- This shaft swings the first link of a wafer-handling arm through 180°, driven from below through a coupling.
- Datum: shaft axis; z = 0 at the underside of the link's roof, up positive.
- Link roof: 4 mm thick, with a round recess 10 mm across and 2.5 deep; four M3 countersunk screws come from above on a 24 mm circle.
- A still pulley with a 21 mm bore surrounds the shaft; its top is at z -4.5.
- Two bearings of 12 mm bore, at z -18 to -12 and -45 to -39. Their inner rings are 15.8 mm across.
- Between their inner rings, a spacer 15 mm across. It is ground about 0.08 mm shorter than the 21 mm rib between the outer rings, which sets the preload.
- Below the bearings, a 1 mm washer and an M12 x 1 locknut, 6 mm high, clamp the inner rings and the spacer against the shaft's shoulder.
- Coupling hub: 10 mm bore, gripping from z -61 to -54.
- Torque 1.8 Nm; tilting load 1.6 Nm.
- Static charge must pass from link to bearings.
- Clean air, 20 to 25 °C; 60 a year.

Bearings, spacer, washer, nut and coupling go on from below, so the shaft's diameters step down from the link to its lower end.

- **Stainless 303, turned in one chucking on the tailstock.** The link's pilot thus runs true with the journal, which is ground for the bearings. Bare steel lets the charge pass.
- **Flange 32 mm across and 4 mm thick.** It holds the four M3 threads. At 12 mm radius, 1.8 Nm puts 1.8/0.012/4 = 38 N on each screw. Its underside clears the still pulley by 0.5 mm.
- **Neck of 15 mm.** It carries the link above the pulley and gives the upper inner ring a 1.5 mm shoulder, without reaching the outer ring.
- **Journal of 12 mm.** It takes both bearings, their spacer and, at its lower end, the locknut's thread.
- **End of 10 mm.** Bearings, spacer, washer and nut slide over it. It is the thinnest section in torsion: 16 x 1800/(π x 10³) = 9 MPa, which is little for this steel.

The part in build123d (millimetres):

```python
"""Shoulder shaft. Its origin is in the face that carries the inner link."""

import math
from build123d import *

SHOULDER_BEARING = (12, 24, 6)
SHAFT_LEAD = 0.5
PILOT_L, SLIP = 2, 0.04  # the slip comes off a pilot's diameter
TABLE_X = -47
TABLE_L = 54
UPRIGHT_LEVEL = TABLE_L / 2 - TABLE_X
FLANGE_T = 4
FLANGE_LEVEL = UPRIGHT_LEVEL - FLANGE_T
SHOULDER_L = 33
SHOULDER_TOP = FLANGE_LEVEL + SHOULDER_L
LINK_FLOOR = 4
INNER_LEVEL = 94
INNER_T = 25
INNER_ROOF = INNER_LEVEL + INNER_T - LINK_FLOOR
SHOULDER_PULLEY_PCD, SHAFT_FLANGE_D, SHAFT_FLANGE_T, SHAFT_PCD, SHAFT_PILOT = 31, 32, 4, 24, 10
SHAFT_END_D = 10
SHAFT_END_LEVEL = 52
SHAFT_THREAD_LEVEL = 62
SHAFT_NECK_D = 15
SLEEVE_PCD = 21.5
WRIST_PCD = 22
DOWN = (Align.CENTER, Align.CENTER, Align.MAX)
CUT = Mode.SUBTRACT
CENTRE = [(0, 0)]


def on_z(z, spots=CENTRE, way=1):
    return [Location(Plane((x, y, z), x_dir=(1, 0, 0), z_dir=(0, 0, way))) for x, y in spots]


def polar(r, degrees, x=0):
    return x + r * math.cos(math.radians(degrees)), r * math.sin(math.radians(degrees))


def bolt_circle(pcd, count, start=45, x=0):
    return [polar(pcd / 2, start + 360 * k / count, x) for k in range(count)]


def holes(places, d, depth):
    with Locations(*places):
        Cylinder(d / 2, depth, align=DOWN, mode=CUT)


def turned(start, steps, lead=0.3):
    """A round body along z from start, through steps (diameter, up to z), with a lead-in at both ends."""
    points, z = [], start
    for d, end in steps:
        points += [(d / 2, z), (d / 2, end)]
        z = end
    first, last = points[0][0], points[-1][0]
    if lead:
        points = [(first - lead, start), (first, start + lead), *points[1:-1], (last, z - lead), (last - lead, z)]
    with BuildSketch(Plane.XZ) as section:
        Polygon((0, start), *points, (0, z), align=None)
    revolve(section.sketch, Axis.Z)


PULLEY_SCREWS, SHAFT_SCREWS, SLEEVE_SCREWS, BLADE_SCREWS = (bolt_circle(pcd, 4) for pcd in (SHOULDER_PULLEY_PCD, SHAFT_PCD, SLEEVE_PCD, WRIST_PCD))

steps = [(SHAFT_END_D, SHAFT_THREAD_LEVEL), (SHOULDER_BEARING[0], SHOULDER_TOP), (SHAFT_NECK_D, INNER_ROOF - SHAFT_FLANGE_T),
         (SHAFT_FLANGE_D, INNER_ROOF), (SHAFT_PILOT - SLIP, INNER_ROOF + PILOT_L)]
with BuildPart() as part:
    turned(SHAFT_END_LEVEL - INNER_ROOF, [(d, level - INNER_ROOF) for d, level in steps], SHAFT_LEAD)
    chamfer(part.edges().filter_by(GeomType.CIRCLE).filter_by(lambda e: math.isclose(2 * e.radius, SHOULDER_BEARING[0])).sort_by(Axis.Z)[0], 0.7)
    holes(on_z(0, SHAFT_SCREWS), 3, SHAFT_FLANGE_T)

result = part.part
```
